The pump stands on two of these, one along each side, so we need 16,000 a year. Take the base as datum, and the middle of the pump's feet lengthwise. Each foot has a flat upright side. Two M8 bolts run right across the pump, 45 mm above the base and 62.5 mm either side of the middle, and clamp both rails to the feet. The casing's skirt overhangs from 54.5 mm above the base.

The customer fixes the pump to a flat plate with M8 bolts and slides it lengthwise by at least 50 mm to tension the belt. Belt pull and torque together lift one end of each rail with up to 0.6 kN. It will stand in wash water.

An upright face for the pump and a flat one for the base make an angle. I pierce, blank and bend it from 3 mm S235, then zinc plate it against the wash water. It is symmetrical about its middle, so the same part turned round serves the other side.

The upright leg is 54 mm high, just under the skirt, with 9 mm holes for the cross bolts. The foot is 32 mm wide and 242 mm long. Its two slots, 77 × 10 mm, allow 69 mm of sliding on an M8 bolt. They lie 19 mm from the pump's side, which leaves 8 mm between slot and bend and keeps the lever short. With 0.6 kN at 17.5 mm, and 50 mm of the bend taken as working, stress is 140 MPa against 235 MPa yield.

The free corners are rounded to 16 mm. The upright leg also has three more holes and two short slots.

CAD program (FreeCAD, mm):

```python
"""Rail."""

import FreeCAD as App
import Part
from FreeCAD import Vector

SHAFT_Z = 109
BOLT_Z = -64
BOLT_SPAN = 125
RAIL_L = 242
RAIL_H = 54
RAIL_W = 32
RAIL_T = 3
RAIL_CORNER = 16
RAIL_HOLES = [(0, 9), (-BOLT_SPAN / 2, 9), (BOLT_SPAN / 2, 9), (-101, 10), (101, 10)]  # place, diameter
RAIL_SLOT, FOOT_SLOT, FOOT_SLOT_X = (31.5, 22, 10), (68.5, 77, 10), 19  # place, length, width

X, Y, Z = Vector(1, 0, 0), Vector(0, 1, 0), Vector(0, 0, 1)


def slot(centre, normal, length, width, depth):
    """A round-ended slot that runs along Y."""
    reach = Y * ((length - width) / 2)
    tip = Y * (length / 2)
    side = normal.cross(Y) * (width / 2)
    a, b = centre - reach - side, centre + reach - side
    c, d = centre + reach + side, centre - reach + side
    wire = Part.Wire([
        Part.LineSegment(a, b).toShape(),
        Part.Arc(b, centre + tip, c).toShape(),
        Part.LineSegment(c, d).toShape(),
        Part.Arc(d, centre - tip, a).toShape(),
    ])
    return Part.Face(wire).extrude(normal * depth)


t, row = RAIL_T, SHAFT_Z + BOLT_Z


def point(x, z):
    """A point of the profile, at the -Y end of the rail."""
    return Vector(x, -RAIL_L / 2, z)


def bend(radius):
    """The quarter arc of the bend, from the foot up to the wall."""
    c, s = 2 * t, radius * 0.5 ** 0.5
    return Part.Arc(point(c, c - radius), point(c - s, c - s), point(c - radius, c)).toShape()


profile = Part.Wire([
    Part.makePolygon([point(2 * t, 0), point(RAIL_W, 0)]).Edges[0],
    Part.makePolygon([point(RAIL_W, 0), point(RAIL_W, t)]).Edges[0],
    Part.makePolygon([point(RAIL_W, t), point(2 * t, t)]).Edges[0],
    bend(t),
    Part.makePolygon([point(t, 2 * t), point(t, RAIL_H)]).Edges[0],
    Part.makePolygon([point(t, RAIL_H), point(0, RAIL_H)]).Edges[0],
    Part.makePolygon([point(0, RAIL_H), point(0, 2 * t)]).Edges[0],
    bend(2 * t),
])
part = Part.Face(profile).extrude(Y * RAIL_L)

# the only edges as long as the sheet is thick are those at the four corners
corners = [e for e in part.Edges if abs(e.Length - t) < 1e-6]
part = part.makeFillet(RAIL_CORNER, corners)

holes = [Part.makeCylinder(d / 2, t, Vector(0, y, row), X) for y, d in RAIL_HOLES]
holes += [slot(Vector(0, y, row), X, *RAIL_SLOT[1:], t) for y in (-RAIL_SLOT[0], RAIL_SLOT[0])]

foot_slots = [
    slot(Vector(FOOT_SLOT_X, y, 0), Z, *FOOT_SLOT[1:], t) for y in (-FOOT_SLOT[0], FOOT_SLOT[0])
]

result = part.cut(holes + foot_slots)
Part.show(result)
```
